This is the middle shell of a small servo. It carries motor, sensor and gear pins and sheds 1 W of motor heat. Heights z are from the servo's underside, x from its middle.

- Shells meet it at z 3.3 and 23.3: 40 x 20 mm, four 1.7 mm screws on 35.4 x 15.4, 0.8 mm seal cord in the upper seam.
- Motor: 15.95 x 16 mm, x -9.65, face at z 21.3, nose 6 mm across and 1 mm high, 1.7 mm locating peg at x -15.85, two M1.6 screws 11 mm apart. Its 4.4 mm pinion reaches z 24.8 and drives a 15.7 mm wheel at x -0.2.
- Pins: 2 mm at x -0.2, foot z 20; 1.5 mm at x -9.8, foot z 25.8, inside a turning cup of 9 mm bore, thrust face z 28.8.
- Bearing: 8 x 3 mm, x 10.2, top z 23.3, 65 N.
- Potentiometer: 11 mm, x 10.2, face z 15, 7 mm pilot, 1.2 mm locating peg at x 4, two M1.6 screws at x 5.04, 5.16 mm to either side of the middle.
- Circuit board against z 4.8; lead grommet 5.5 x 2.7 mm at the lower seam, output end.
- 20,000 a year.

Heat and accurate seats call for metal, and 20,000 a year pays for a die. I cast it in A380, with slides for the sides and ends, and machine only the underside, seats, holes and the seal groove.

The motor's bore is 16 mm, close enough to pass heat into the wall. Eleven grooves a side, 0.45 mm deep, add surface and still leave 1.55 mm beside the motor. The deck is 2 mm thick.

The 1.5 mm pin stands almost over the motor's shaft, so the deck rises there as a 7.4 mm hood. Its flat face opens toward the driven wheel and clears it by 0.2 mm. The pin is pressed 2.9 mm into the hood's top, and the 2 mm pin 3.3 mm into the deck and the wall below it, both 0.015 mm tight. A raised pilot centres the upper shell; it is broken for 9 mm where the large wheel runs.

The part in CadQuery (millimetres):

```python
"""Middle case."""

import math
import cadquery as cq

LENGTH = 40
WIDTH = 20
CORNER = 1.3
CAP_TOP, DECK = 3.3, 23.3  # the two seams
OUTPUT_X = 10.2
DRAFT = 1
CORE_DRAFT = 1.5
LEAD_IN = 0.3
ROOM_R, PILOT_R, PILOT_H, PILOT_W = 8.4, 8.3, 0.7, 1.0  # round-ended room in the shells and the pilots that enter it
SEAL_GROOVE_W = 1.0
SEAL_GROOVE_H = 0.6
SCREW_PITCH = (35.4, 15.4)  # case screws
SCREW_HOLE_D = 1.9
BLEND = 0.5
STAGES = [(0.3, 12, 51, 0.4, 0.02), (0.3, 14, 50, 0.25, 0.02), (0.4, 15, 33, 0.35, 0.01), (0.4, 13, 39, 0.3, 0.01)]
CENTRES = [m * (pinion + wheel) / 2 for m, pinion, wheel, *_ in STAGES]
MIDDLE_X = OUTPUT_X - CENTRES[3]
OUTER_X = MIDDLE_X - CENTRES[2]
MOTOR_X = MIDDLE_X - CENTRES[0]
MIDDLE_PIN, OUTER_PIN, MIDDLE_PIN_Z, OUTER_PIN_Z = (2, 15.8), (1.5, 9.8), 20, 25.8  # diameter and length of DIN 5402-3 needle rollers
PIN_PRESS = 0.015
END_FLOAT, EDGE = 0.1, 0.15
LOWER_BEARING = (4, 8, 3)
LOWER_SEAT_D = LOWER_BEARING[1] - 0.005
GROOVES, GROOVE_PITCH, GROOVE_W, GROOVE_DEPTH = 11, 1.6, 1.1, 0.45
DECK_T, CAST_STOCK = 2, 0.3
MOTOR_Z = DECK - DECK_T
MOTOR_BORE_D, MOTOR_NOSE_HOLE_D, MOTOR_NOSE_HOLE_H = 16, 6.4, 1.3
MOTOR_SCREW_PITCH = 11
SMALL_SCREW_D = 1.6
SMALL_SCREW_HOLE_D = 1.8
HOOD_D, HOOD_TOP, HOOD_ROOM_D, HOOD_ROOM_TOP, HOOD_FACE_X = 7.4, 28.7, 5.2, 25, -8.25  # bridges the motor's pinion and carries the outer pin
PILOT_GAP = 9  # the deck's pilot is broken where the first gear runs
POCKET_R, POCKET_CORNER, CORE_CORNER, LEDGE_R, PARTITION_T, PARTITION_Z = 7.6, 1.2, 0.85, 7.2, 2, 6.3
POT_Z, POT_BOSS_D, POT_PILOT_D, POT_RIB_W = 15, 10.4, 7, 4
POT_EAR_R = 7.3
POT_EAR_ANGLE = 135
POT_EAR_W = 3.6
POT_THREAD_H, SMALL_CORE_D, SMALL_CORE_H = 3.5, 1.25, 4.6
LEAD_NOTCH = (5.5, 2.7)  # half in the middle case, half in the cap
BOARD_Z = 4.8  # the ledge, and the board's face toward the motor; the parts hang in the cap
MOTOR_PEG_R = 6.2
POT_PEG_R = 6.2


def polar(radius, angle):
    return radius * math.cos(math.radians(angle)), radius * math.sin(math.radians(angle))


def tan(angle):
    return math.tan(math.radians(angle))


POT_SCREWS = [(OUTPUT_X + x, side * y) for x, y in [polar(POT_EAR_R, POT_EAR_ANGLE)] for side in (-1, 1)]
MOTOR_SCREWS = [(MOTOR_X, side * MOTOR_SCREW_PITCH / 2) for side in (-1, 1)]
MOTOR_HOLES = [*MOTOR_SCREWS, (MOTOR_X - MOTOR_PEG_R, 0)]
PINS = [(MIDDLE_X, *MIDDLE_PIN, MIDDLE_PIN_Z, DECK), (OUTER_X, *OUTER_PIN, OUTER_PIN_Z, HOOD_TOP)]  # x, diameter, length, floor and mouth of the seat


def level(z, x=0):
    return cq.Workplane("XY", origin=(x, 0, z))


def oval(z, radius, height, taper=0):
    """The round-ended outline that rooms, pilots, seals and board share."""
    return level(z).slot2D(2 * (OUTPUT_X + radius), 2 * radius).extrude(height, taper=taper)


def cone(x, z, bottom_r, top_r, height):
    return cq.Solid.makeCone(bottom_r, top_r, height, cq.Vector(x, 0, z))


def pocket_outline(narrower):
    """The room beside the motor's seat."""
    return (
        cq.Sketch()
        .slot(2 * OUTPUT_X, 2 * (POCKET_R - narrower))
        .push([(MOTOR_X, 0)])
        .circle(MOTOR_BORE_D / 2 + PARTITION_T + narrower, mode="s")
        .reset()
    )


def pot_pocket():
    """The cored room for the potentiometer, and above it the pockets round the boss, bar and rib that it is screwed to."""
    mouth = pocket_outline(0).clean().vertices("<X").fillet(POCKET_CORNER).reset()
    room = level(BOARD_Z).placeSketch(mouth).extrude(POT_Z - BOARD_Z, taper=CORE_DRAFT)
    mouths = (
        pocket_outline(END_FLOAT + (POT_Z - BOARD_Z) * tan(CORE_DRAFT))
        .push([(OUTPUT_X, 0)])
        .circle(POT_BOSS_D / 2, mode="s")
        .reset()
        .push([((MIDDLE_X + OUTPUT_X) / 2, 0)])
        .rect(OUTPUT_X - MIDDLE_X, POT_RIB_W, mode="s")
        .reset()
        .push([(POT_SCREWS[0][0], 0)])
        .rect(POT_EAR_W, WIDTH, mode="s")
        .reset()
        .clean()
        .vertices(cq.selectors.BoxSelector((-OUTPUT_X, -WIDTH, -1), (OUTPUT_X - 1, WIDTH, 1)))
        .fillet(CORE_CORNER)
        .reset()
    )
    pockets = (
        level(POT_Z)
        .placeSketch(mouths)
        .extrude(MOTOR_Z - POT_Z, taper=CORE_DRAFT)
        .faces(">Z")
        .edges()
        .fillet(BLEND)
    )
    return room.union(pockets)


def cored_hole(x, d, mouth, end, blend=0):
    hole = level(mouth, x).circle(d / 2).extrude(end - mouth, taper=CORE_DRAFT)
    if blend:
        hole = hole.faces(">Z").edges().fillet(blend)
    return hole


def lead_notch():
    """The opening for the grommet, on the lower seam at the output end."""
    return (
        cq.Workplane("YZ", origin=(LENGTH / 2, 0, CAP_TOP))
        .slot2D(*LEAD_NOTCH)
        .extrude(OUTPUT_X + PILOT_R - PILOT_W - LENGTH / 2)
    )


def middle_case_casting():
    """The middle case as it leaves the die, with stock on the underside and in the seats."""
    foot = CAP_TOP - CAST_STOCK
    case = level(foot).rect(LENGTH, WIDTH).extrude(DECK - foot).edges("|Z").fillet(CORNER)
    # Cooling grooves along both sides
    groove_r = (GROOVE_W**2 / 4 + GROOVE_DEPTH**2) / (2 * GROOVE_DEPTH)
    grooves = (
        cq.Workplane("YZ", origin=(0, 0, (CAP_TOP + DECK) / 2))
        .rarray(WIDTH + 2 * (groove_r - GROOVE_DEPTH), GROOVE_PITCH, 2, GROOVES)
        .circle(groove_r)
        .extrude(LENGTH, both=True)
    )
    case = case.cut(grooves)
    # Pilot for the gear case
    pilot = (
        oval(DECK, PILOT_R, PILOT_H)
        .cut(oval(DECK, PILOT_R - PILOT_W, PILOT_H))
        .cut(level(DECK, MIDDLE_X).rect(PILOT_GAP, WIDTH).extrude(PILOT_H))
        .faces(">Z")
        .edges()
        .chamfer(LEAD_IN)
    )
    case = case.union(pilot)
    # Hood over the motor's pinion
    hood_y = math.sqrt((HOOD_D / 2) ** 2 - (HOOD_FACE_X - MOTOR_X) ** 2)
    hood = (
        level(DECK)
        .moveTo(HOOD_FACE_X, hood_y)
        .threePointArc((MOTOR_X - HOOD_D / 2, 0), (HOOD_FACE_X, -hood_y))
        .close()
        .extrude(HOOD_TOP - DECK, taper=DRAFT)
    )
    case = case.union(hood)
    # Recess for the board, and the cores
    return (
        case.cut(oval(foot, ROOM_R + 0.05, BOARD_Z - foot, CORE_DRAFT))
        .cut(oval(BOARD_Z, LEDGE_R, PARTITION_Z - BOARD_Z, 2 * CORE_DRAFT))
        .cut(pot_pocket())
        .cut(cored_hole(MOTOR_X, MOTOR_BORE_D - 2 * CAST_STOCK, BOARD_Z, MOTOR_Z - CAST_STOCK, BLEND))
        .cut(cored_hole(MOTOR_X, MOTOR_NOSE_HOLE_D, MOTOR_Z - CAST_STOCK, MOTOR_Z + MOTOR_NOSE_HOLE_H))
        .cut(cored_hole(MOTOR_X, HOOD_ROOM_D, MOTOR_Z, HOOD_ROOM_TOP))
        .cut(cored_hole(OUTPUT_X, POT_PILOT_D - CAST_STOCK, POT_Z, DECK))
        .cut(lead_notch())
    )


def seal_groove(z):
    return oval(z - SEAL_GROOVE_H, PILOT_R + SEAL_GROOVE_W, SEAL_GROOVE_H).cut(
        oval(z - SEAL_GROOVE_H, PILOT_R, SEAL_GROOVE_H)
    )


case = middle_case_casting().cut(level(CAP_TOP).rect(2 * LENGTH, 2 * WIDTH).extrude(-2 * CAST_STOCK))

# Motor seat, holes for screws and pegs, threads for the potentiometer
case = (
    case.cut(level(BOARD_Z, MOTOR_X).circle(MOTOR_BORE_D / 2).extrude(MOTOR_Z - BOARD_Z))
    .cut(cone(MOTOR_X, BOARD_Z, MOTOR_BORE_D / 2 + LEAD_IN, MOTOR_BORE_D / 2, LEAD_IN))
    .cut(level(MOTOR_Z).pushPoints(MOTOR_HOLES).circle(SMALL_SCREW_HOLE_D / 2).extrude(DECK_T))
    .cut(level(CAP_TOP).rarray(*SCREW_PITCH, 2, 2).circle(SCREW_HOLE_D / 2).extrude(DECK - CAP_TOP))
    .cut(level(POT_Z).pushPoints(POT_SCREWS).circle(SMALL_SCREW_D / 2).extrude(POT_THREAD_H))
    .cut(
        level(POT_Z)
        .pushPoints([*POT_SCREWS, (OUTPUT_X - POT_PEG_R, 0)])
        .circle(SMALL_CORE_D / 2)
        .extrude(SMALL_CORE_H)
    )
)

# Bearing seat, pin seats, seal groove
case = (
    case.cut(level(DECK, OUTPUT_X).circle(POT_PILOT_D / 2).extrude(POT_Z - DECK))
    .cut(level(DECK, OUTPUT_X).circle(LOWER_SEAT_D / 2).extrude(-LOWER_BEARING[2]))
    .cut(cone(OUTPUT_X, DECK - LEAD_IN, LOWER_SEAT_D / 2, LOWER_SEAT_D / 2 + LEAD_IN, LEAD_IN))
)
for x, d, _, floor, mouth in PINS:
    seat_r = (d - PIN_PRESS) / 2
    case = case.cut(level(floor, x).circle(seat_r).extrude(mouth - floor))
    case = case.cut(cone(x, mouth - EDGE, seat_r, seat_r + EDGE, EDGE))
case = case.cut(seal_groove(DECK))

result = case
```
